Four vacuum lines meet above a rotary pump: the pump's inlet, a roughing line, a backing line and a vent valve. This part joins them. Sizes in mm; the origin is on the pump inlet's axis, 47.9 above the pump's flange face, with y to the rear.

- Each line ends in a bought KF25 flange of 304 stainless steel with a pipe stub: 28 outside, 24 inside, 30 long, to be welded on.
- Flange faces, each 3.9 from its mate's:
  - pump (0, 0, -44), facing down
  - roughing (0, 73.2, 44), facing up
  - backing (44, 103, 0), facing right
  - vent (0, -52, 0), facing forward
- It rests on the pump's flange and carries two valves of about 0.7 kg each, on the vent and backing flanges.
- 1 bar outside, vacuum inside; it must pass a helium leak test. Oil vapour comes up from the pump.
- The passages should stay close to the stubs' bore.
- Quantity: 30 a year.

Three of the four lines leave at right angles to the fourth. A tube would need a curved cut at each of those joints; a square bar offers a flat face for every stub.

The bar is drawn stainless steel, 36 mm square and 151 long. Each stub sits in a milled socket, 28 mm across and 4 deep, which holds it square for welding. On the bar's sides this sets the flanges 18 - 4 + 30 = 44 mm from the axis. Round the socket 4 mm of face remain for the weld.

One hole of 24 mm, the stubs' own bore, runs lengthwise from the front, where the vent's stub joins it. It stops 10 mm before the rear end, so no cap has to be welded on there, and reaches 1 mm past the last branch. The cross drillings are 22 mm.

The walls beside the long hole are 6 mm, far more than 1 bar needs; the sockets' depth asks for them.

Steel 304 welds to the stubs without filler of another kind. The part is pickled.

The model, in OpenSCAD:

```openscad
// Manifold.

$fn = 96;

KF_TUBE = 28;  // ISO 2861: tube, bore
KF_BORE = 24;
ELBOW_R = 101.6;
TURBO_Y = 625;
ELBOW_Y = TURBO_Y - ELBOW_R;
BRANCH_BEND = 45;
PUMP_AT = [-150, 445, 243];
INLET_Z = 77;
ROUGH_Y = ELBOW_Y + ELBOW_R * cos(BRANCH_BEND);
MANIFOLD_SQ = 36;
MANIFOLD_FRONT = 26;
MANIFOLD_TAIL = 22;
MANIFOLD_BRANCH = 22;
STUB_SOCKET = 4;
MANIFOLD_Y = PUMP_AT[1] + INLET_Z;

length = MANIFOLD_FRONT + TURBO_Y - MANIFOLD_Y + MANIFOLD_TAIL;
eps = 0.01;

// A branch from the main bore's axis out along +z, with a socket for its stub.
module branch() {
    cylinder(d = min(KF_BORE, MANIFOLD_BRANCH), h = MANIFOLD_SQ / 2 + eps);
    translate([0, 0, MANIFOLD_SQ / 2 - STUB_SOCKET])
        cylinder(d = KF_TUBE, h = STUB_SOCKET + eps);
}

difference() {
    translate([-MANIFOLD_SQ / 2, -MANIFOLD_FRONT, -MANIFOLD_SQ / 2])
        cube([MANIFOLD_SQ, length, MANIFOLD_SQ]);

    // main bore, blind at the tail, and the vent's socket
    translate([0, -MANIFOLD_FRONT, 0])
        rotate([-90, 0, 0]) {
            translate([0, 0, -eps])
                cylinder(d = KF_BORE, h = length - 10 + eps);
            translate([0, 0, -eps])
                cylinder(d = KF_TUBE, h = STUB_SOCKET + eps);
        }

    // pump
    rotate([180, 0, 0])
        branch();

    // roughing
    translate([0, ROUGH_Y - MANIFOLD_Y, 0])
        branch();

    // backing
    translate([0, TURBO_Y - MANIFOLD_Y, 0])
        rotate([0, 90, 0])
            branch();
}
```
